- Holds a small laser scanner upside down in a recess in a robot's bumper, and shields it from knocks. Two plates, below and above, are wanted as one part: 800 a year.
- Datum: scanner axis, seen from above.
- Scanner: 48 mm across, 58 mm high, 140 g; two M4 threads 14 mm each side of the axis. Its cable, 6 mm across, leaves at the bottom and goes on through the recess floor.
- Posts between the plates: 10 mm across, 65 mm long, with M5 screws into the floor. One stands 34 mm ahead; two stand 46 mm to each side and 16 mm behind.
- Recess: 76 mm to each side, back wall 29 mm behind. The bumper's face is 47 mm ahead at floor level.
- Splashes.

The scanner weighs next to nothing, so knocks and water settle this part. It is 3 mm aluminium 5052, laser cut, tumbled and powder coated.

Its outline follows the three posts: a rounded point ahead and a straight edge behind. The point ends level with the bumper's face, so it meets nothing before the bumper does. The rear edge keeps 4 mm off the recess wall, and each flank keeps at least 10 mm off the side.

One hole pattern serves both places. Three 5.5 mm holes take the post screws. In the upper plate the two 4.5 mm holes hold the scanner; in the lower one the 11 mm hole on the axis passes its cable. The holes that a place doesn't use do no harm, and one drawing covers 800 pieces. The 65 mm posts leave 7 mm between the scanner and the lower plate.

The model, in FreeCAD:

```python
"""Scanner plate. The origin lies 304 mm behind the scanner's axis, on the plate's underside; -y points ahead."""

import math
import FreeCAD as App
import Part
from FreeCAD import Vector

SCANNER_Y = -304
SCANNER_POSTS = [(0, -338), (-46, -288), (46, -288)]
CLEAR = {3: 3.4, 4: 4.5, 5: 5.5, 6: 6.6, 8: 9}  # ISO 273 medium


def blended(corners, radii):
    """Lines and arcs through corners, each rounded to its radius."""
    stops = []
    for k, (corner, r) in enumerate(zip(corners, radii)):
        a = (corners[k - 1] - corner).normalize()
        b = (corners[(k + 1) % len(corners)] - corner).normalize()
        half = a.getAngle(b) / 2
        reach = r / math.tan(half)
        middle = corner + (a + b).normalize() * (r / math.sin(half) - r)
        stops.append((corner + a * reach, middle, corner + b * reach))
    edges = []
    for k, stop in enumerate(stops):
        following = stops[(k + 1) % len(stops)][0]
        edges.append(Part.Arc(*stop).toShape())
        edges.append(Part.LineSegment(stop[-1], following).toShape())
    return edges


def pad(points, depth):
    edges = blended([Vector(x, y, 0) for x, y, r in points], [r for x, y, r in points])
    return Part.Face(Part.Wire(edges)).extrude(Vector(0, 0, depth))


def drill(seats, d, depth, above=1):
    return [Part.makeCylinder(d / 2, depth + above, Vector(x, y, 3 - depth)) for x, y in seats]


SCANNER_SCREWS = [(x, SCANNER_Y) for x in (-14, 14)]

plate = pad([(0, -356, 12), (66, -290, 6), (60, -279, 4), (-60, -279, 4), (-66, -290, 6)], 3)
holes = drill(SCANNER_POSTS, CLEAR[5], 4)
holes += drill(SCANNER_SCREWS, CLEAR[4], 4)
holes += drill([(0, SCANNER_Y)], 11, 4)

result = plate.cut(holes)
Part.show(result)
```
